A copper gas pipe runs low over the base of a compressor cabinet, just before a coupling that is undone at service. A pipe clip steadies it there, and this part carries the clip.
- Datum: upper face of the 3 mm steel base, at a 5.5 mm hole.
- The pipe's axis lies 27 mm above the datum, and 13.5 mm to the side of the hole.
- Clip: its seat lies 8.3 mm below the pipe's axis. Its band is 12 mm wide, and its tabs, 1.8 mm thick together, have a 5.3 mm hole directly over the hole in the base.
- Load: the pipe's weight, 0.2 kg or 2 N, with the machine's vibration. The coupling has its own flats for a second spanner.
- Dry cabinet air, 15 to 38 °C outside.
- 300 a year.

Base and clip leave 27 − 8.3 = 18.7 mm between them, with their holes in line. The pillar is that length of 12 mm hexagon bar, tapped M5 right through.

The through thread follows from the short height. Two blind M5 holes with 12 mm of thread and 2.4 mm of run-out each would need 28.8 mm. One M5 × 10 screw comes up through the base and enters 7 mm; another goes down through the clip and enters 8.2 mm. That makes 15.2 mm, so their ends stay 3.5 mm apart and both can be tightened fully.

The hexagon lets a spanner hold the pillar while either screw is turned, and its width equals that of the clip's band. Round the thread 3.5 mm of metal remain at the flats. With a load of 2 N strength is no issue, so I chose 6061 aluminium, which saws and taps quickly and needs no coating in a dry cabinet.

CAD program (build123d, mm):

```python
"""Short pillar."""

from build123d import *

BASE_Z = 73
ADSORBER_INLET_Z = 100
PILLAR_FLATS = 12
CLIP_T = 0.8  # thickness of the band
CLIP_LINER = 1.5  # thickness of the rubber under the band


def clip_rise(d):
    """From the face that a clip is screwed to, to its pipe's axis."""
    return d / 2 + CLIP_LINER + CLIP_T


SHORT_PILLAR_H = ADSORBER_INLET_Z - BASE_Z - clip_rise(12)


def hexagon(flats, z0, z1, mode=Mode.ADD):
    with BuildSketch(Plane.XY.offset(z0)) as outline:
        RegularPolygon(flats / 2, 6, major_radius=False)
    extrude(outline.sketch, amount=z1 - z0, mode=mode)


with BuildPart() as pillar:
    hexagon(PILLAR_FLATS, 0, SHORT_PILLAR_H)
    Hole(5 / 2)  # M5

result = pillar.part
```
